We need a rod that ties an air cylinder's piston to the plate it drives. Datum: the rod's front end, drawn against the plate by an M3 screw that enters 4.7 mm.

The piston's front face is 27.5 mm back. It has a 6 mm pilot 1.3 mm deep, then an M4.5 × 0.5 thread 6.2 mm long. Just ahead of the piston a urethane bumper must stay put on the rod; its inner lip is 5.2 mm in bore and 1 mm thick. A rubber seal and a 6 mm collar bore run on the rod between 8.5 and 24.5 mm back.

A spanner must hold the rod in the 6 mm gap between plate and housing, and the seal is fitted over the front end.

Loads: 113 N push from the air, 1.1 kN pull at the front stop and 1.1 kN push at the rear one. 20,000 a year.

The seal needs a fine surface that won't rust, so this is 303 stainless bar, turned, then ground and polished to 5.96 mm.

The 1.1 kN pull must not open the piston joint. At 1.4 N m the M4.5 × 0.5 stud clamps with 1.4/(0.2 × 0.0045) = 1.55 kN. Its relief is 3.8 mm across with a 0.4 mm radius and sees 137 MPa, plus some torsion while tightening, against a yield near 240.

The bumper's lip snaps into a groove 5.2 mm across and 1.2 mm wide, which ends at the piston's face. It never reaches the collar.

For the spanner there are two flats, 5 mm across and 3.5 mm long. They run out in 30° ramps, so the seal rides up them without being cut. The whole run-out ends 4.4 mm back, well short of where the seal works. The M3 thread leaves 1 mm of wall at the flats.

The model, in build123d:

```python
"""Piston rod."""

from math import radians, tan
from build123d import *

LEAD_IN = 0.3
EDGE_BREAK, SHOULDER_BREAK = 0.2, 0.1
DRILL_POINT = 140
PITCH = {3: 0.5, 4: 0.7, 4.5: 0.5, 5: 0.8}
TAP_LEAD, TAP_RUN_OUT = 1.5, 1.5  # pitches: a form E tap's lead beyond the full thread, and the room under its tip
PLATE_GAP = 6
CENTRE_BOLT = 3
CENTRE_TAP_L = 6
ROD_D, ROD_PLAY = 6, 0.04
ROD_FLATS, ROD_FLATS_L, ROD_RAMP = 5, 3.5, 30  # the flats run out in ramps that the rod seal rides up
STUD, STUD_L, STUD_CHAMFER = 4.5, 6, 0.35  # M4.5 x 0.5
RELIEF_D, RELIEF_W, RELIEF_R, RELIEF_RAMP = 3.8, 1, 0.4, 30
PISTON_DEPTH = 21.5
PISTON_PILOT = 1.3
BUMPER_LIP_D, BUMPER_LIP_T = 5.2, 1
BUMPER_PLAY = 0.2
ROD_L = PLATE_GAP + PISTON_DEPTH + PISTON_PILOT
BUMPER_GROOVE_W = BUMPER_LIP_T + BUMPER_PLAY
HANGING = (Align.CENTER, Align.CENTER, Align.MAX)


def cone_length(large, small, half_angle):
    return (large - small) / 2 / tan(radians(half_angle))


def point_length(d):
    return cone_length(d, 0, DRILL_POINT / 2)


def tap_depth(d, full):
    """How far the tap's tip goes for that length of full thread."""
    return full + TAP_LEAD * PITCH[d]


def core_depth(d, full):
    return tap_depth(d, full) + TAP_RUN_OUT * PITCH[d]


def half_section(*steps):
    """The face to revolve about z, through (diameter, depth) steps."""
    with BuildSketch(Plane.XZ) as section:
        Polygon(*[(d / 2, -depth) for d, depth in steps], align=None)
    return section.sketch


def groove_section(inner, outer, depth, width):
    return half_section((inner, depth), (outer, depth), (outer, depth + width), (inner, depth + width))


def stepped_hole(*steps, point=False):
    """The room of a hole through (diameter, depth) steps, with a flat floor or a drill's point."""
    d, depth = steps[-1]
    with BuildPart() as hole:
        revolve(half_section((0, 0), *steps, (0, depth + point * point_length(d))), Axis.Z)
    return hole.part


def tapped_hole(d, full, point=True):
    core, tip = d - PITCH[d], tap_depth(d, full)
    return stepped_hole((d + 2 * EDGE_BREAK, 0), (d, EDGE_BREAK), (d, tip), (core, tip), (core, core_depth(d, full)), point=point)


def stud_outline():
    """The stud as (diameter, depth) steps from the rod's shoulder: relief, ramp, thread and tip."""
    ramp_at, tip = ROD_L + RELIEF_W, ROD_L + STUD_L
    return [(RELIEF_D, ROD_L), (RELIEF_D, ramp_at), (STUD, ramp_at + cone_length(STUD, RELIEF_D, RELIEF_RAMP)),
            (STUD, tip - STUD_CHAMFER), (STUD - 2 * STUD_CHAMFER, tip)]


with BuildPart() as rod:
    Cylinder((ROD_D - ROD_PLAY) / 2, ROD_L, align=HANGING)
    chamfer(rod.edges().sort_by(Axis.Z)[-1], LEAD_IN)
    chamfer(rod.edges().sort_by(Axis.Z)[0], SHOULDER_BREAK)
    # Stud for the piston, with its rounded thread relief
    revolve(half_section((0, ROD_L), *stud_outline(), (0, ROD_L + STUD_L)), Axis.Z)
    fillet(rod.edges().filter_by(GeomType.CIRCLE).filter_by_position(Axis.Z, -ROD_L - STUD_L / 2, 0).group_by(SortBy.RADIUS)[0], RELIEF_R)
    # The front bumper's groove ends at the piston's face
    groove_at = ROD_L - PISTON_PILOT - BUMPER_GROOVE_W
    revolve(groove_section(BUMPER_LIP_D, ROD_D, groove_at, BUMPER_GROOVE_W), Axis.Z, mode=Mode.SUBTRACT)
    # Spanner flats and the centre bolt's thread
    ramp_end = ROD_FLATS_L + cone_length(ROD_D, ROD_FLATS, ROD_RAMP)
    with BuildSketch(Plane.YZ):
        Polygon((ROD_FLATS / 2, 0), (ROD_FLATS / 2, -ROD_FLATS_L), (ROD_D / 2, -ramp_end), (ROD_D / 2, 0), align=None)
        mirror(about=Plane.YZ)
    extrude(amount=ROD_D / 2, both=True, mode=Mode.SUBTRACT)
    add(tapped_hole(CENTRE_BOLT, CENTRE_TAP_L), mode=Mode.SUBTRACT)

result = rod.part
```
